Between a vehicle's side wall and its gearhead, this piece holds the two shafts in line. From the wall's inner face, a bearing housing's spigot, 61.96 mm in diameter, projects 8. Four M6 screws on a 76 circle come through the wall and reach 11 further. The gearhead's face is 72 from the wall; it has a 40 pilot, 3 high, and four M5 threads on a 52 circle. A coupling 40 across turns inside, and its upward-facing set screw, 54.5 from the wall, must be reached with a key. The floor lies 44.7 below the axis, with a weld in the corner. Torque peaks at 30 N m, and the 3.4 kg gear motor is shaken at 3 g. Yearly need: 300.

Alignment decides the process. Both registers, 62 mm for the spigot and 40.04 for the pilot, are bored in one chucking of 6061-T6 bar, so they share an axis.

The 62 bore runs on to the 8 mm end wall. There it clears the M5 screw heads, whose outer edges reach a 60.5 circle, and the heads in turn clear the 40 mm coupling. The tube's wall is 3.5 mm. The motor's 100 N, about 150 mm out, bends it by less than 2 MPa.

The flange is 88 across and 14 thick, which gives the M6 screws 11 mm of thread. A full circle would come within 1 mm of the floor and foul the weld, so four flats, 74 across, leave 7.7. A 10 mm window faces the coupling's set screw. Anodising protects the piece in the damp hull.

The model, in build123d:

```python
"""Motor bell. Holds the gearhead in line with the shaft: one end is piloted on the housing's spigot, the other takes the gearhead's pilot.

z = 0 is the wall's outer face, 4 beyond the inner face that the brief measures from. The piece lies at negative z, and x points up."""

import math
from build123d import *

WALL_T = 4  # the vehicle's side wall
EDGE = 0.5  # chamfer of turned edges and lead-ins
CLEAR = {3: 3.4, 4: 4.5, 5: 5.5, 6: 6.6, 8: 9}  # clearance holes, ISO 273
SPIGOT_D = 62
SPIGOT_PLAY = 0.04
HOUSING_PCD = 76
STUB_AT = -5
COUPLING_HUB = (32, 25)
COUPLING_GAP = 16
COUPLING_ENDS = (STUB_AT - 2 * COUPLING_HUB[1] - COUPLING_GAP, STUB_AT)
COUPLING_KEY_AT = (COUPLING_ENDS[0] + COUPLING_HUB[1] / 2, COUPLING_ENDS[1] - COUPLING_HUB[1] / 2)
BELL_D, BELL_END = 69, 8
BELL_FLANGE = (88, 14)
BELL_FLATS = 74  # the flange stands clear of the weld between floor and wall
BELL_WINDOW = 10  # for the inner set screw's key
GEAR_AT = -76  # the gearhead's face
GEAR_PILOT, GEAR_PCD = (40, 3), 52  # 60 frame gearhead
DOWN = (Align.CENTER, Align.CENTER, Align.MAX)


def circle_of(diameter, count, start=0):
    """Evenly spaced points on a circle."""
    return [(diameter / 2 * math.cos(a), diameter / 2 * math.sin(a)) for a in (math.radians(start + k * 360 / count) for k in range(count))]


def outline(points, radii=None):
    """A polygon; radii maps corners to their fillets."""
    with BuildSketch(mode=Mode.PRIVATE) as shape:
        with BuildLine():
            Polyline(*points, close=True)
        make_face()
        for point, radius in (radii or {}).items():
            fillet(shape.vertices().sort_by_distance((*point, 0))[0], radius)
    return shape.sketch


def turned(profile):
    """Half section through the z axis, from (diameter, z) or (diameter, z, chamfer)."""
    with BuildSketch(Plane.XZ, mode=Mode.PRIVATE) as section:
        add(outline([(p[0] / 2, p[1]) for p in profile]))
        for d, z, size in (p for p in profile if len(p) == 3):
            chamfer(section.vertices().sort_by_distance((d / 2, z, 0))[0], size)
    return section.sketch


BELL_PROFILE = [
    (GEAR_PILOT[0] + SPIGOT_PLAY, GEAR_AT, EDGE), (BELL_D, GEAR_AT, EDGE), (BELL_D, -WALL_T - BELL_FLANGE[1]), (BELL_FLANGE[0], -WALL_T - BELL_FLANGE[1], EDGE),
    (BELL_FLANGE[0], -WALL_T, EDGE), (SPIGOT_D, -WALL_T, EDGE), (SPIGOT_D, GEAR_AT + BELL_END), (GEAR_PILOT[0] + SPIGOT_PLAY, GEAR_AT + BELL_END)]

with BuildPart() as bell:
    revolve(turned(BELL_PROFILE), Axis.Z)
    Box(BELL_FLATS, BELL_FLATS, -GEAR_AT, align=DOWN, mode=Mode.INTERSECT)
    with Locations((0, 0, -WALL_T)), Locations(*circle_of(HOUSING_PCD, 4, 45)):
        Hole(6 / 2, BELL_FLANGE[1])  # M6
    with Locations((0, 0, GEAR_AT + BELL_END)), Locations(*circle_of(GEAR_PCD, 4, 45)):
        Hole(CLEAR[5] / 2, BELL_END)
    with BuildSketch(Plane.YZ), Locations((0, COUPLING_KEY_AT[0])):
        Circle(BELL_WINDOW / 2)
    extrude(amount=BELL_D, mode=Mode.SUBTRACT)

result = bell.part
```
